We need the piece that ties a robot's floor column to its anchors. The column is an octagon of 8 mm mild steel plate that stands on the floor, with flats 240 mm wide. One piece goes on every second flat, four to a column, so 6,000 a year.

Take the floor and the outer face of the flat as datums. The M20 anchor stands 75 mm out from the face, on the flat's centre line. When the robot stops hard, the anchor holds the column down with up to 10 kN. A terminal box stands on the floor with its back 122 mm out from one of the flats. The place is dry and indoors, and the nut must be reachable with a socket from above.

The anchor pulls 75 mm away from the column, so this is a bending job. An angle from one laser-cut strip does it, with one bend and no weld of its own. I use S235, which welds readily to the column.

At 150 mm wide and 12 mm thick, the section modulus is 150 × 12² / 6 = 3,600 mm³. With 10 kN at 69 mm from the middle of the upright leg, the stress is 192 MPa, under the 235 MPa yield. A 10 mm plate would reach about 280 MPa.

The inside bend radius is 24 mm. The floor leg is therefore flat from 36 mm out, and an M20 washer lies fully on it. The hole is 22 mm. The floor leg ends at 120 mm, just clear of the terminal box. The upright leg is 165 mm high, which leaves 129 mm of straight edge on each side for a fillet weld, and 45 mm of column beside each.

CAD program (FreeCAD, mm):

```python
"""Pedestal foot."""

import math

import FreeCAD as App
import Part
from FreeCAD import Vector

FOOT = dict(width=150, up=165, out=120, thick=12)
ANCHOR_OUT = 75


def angle_section(out, up, thick):
    """Sheet bent square, with its outer corner at the origin."""
    inside = bend_radius(thick)
    outside = inside + thick
    # Both bends share the centre (outside, outside)
    outer_mid = outside - outside * math.sqrt(0.5)
    inner_mid = outside - inside * math.sqrt(0.5)
    edges = [
        Part.LineSegment(Vector(outside, 0, 0), Vector(out, 0, 0)),
        Part.LineSegment(Vector(out, 0, 0), Vector(out, 0, thick)),
        Part.LineSegment(Vector(out, 0, thick), Vector(outside, 0, thick)),
        Part.Arc(Vector(outside, 0, thick), Vector(inner_mid, 0, inner_mid), Vector(thick, 0, outside)),
        Part.LineSegment(Vector(thick, 0, outside), Vector(thick, 0, up)),
        Part.LineSegment(Vector(thick, 0, up), Vector(0, 0, up)),
        Part.LineSegment(Vector(0, 0, up), Vector(0, 0, outside)),
        Part.Arc(Vector(0, 0, outside), Vector(outer_mid, 0, outer_mid), Vector(outside, 0, 0)),
    ]
    return Part.Face(Part.Wire([edge.toShape() for edge in edges]))


def bend_radius(thick):
    return thick * (2 if thick > 10 else 1.5)


section = angle_section(FOOT["out"], FOOT["up"], FOOT["thick"])
part = section.translated(Vector(0, -FOOT["width"] / 2, 0)).extrude(Vector(0, FOOT["width"], 0))
part = part.cut(Part.makeCylinder(11, FOOT["thick"], Vector(ANCHOR_OUT, 0, 0)))

result = part
Part.show(result)
```
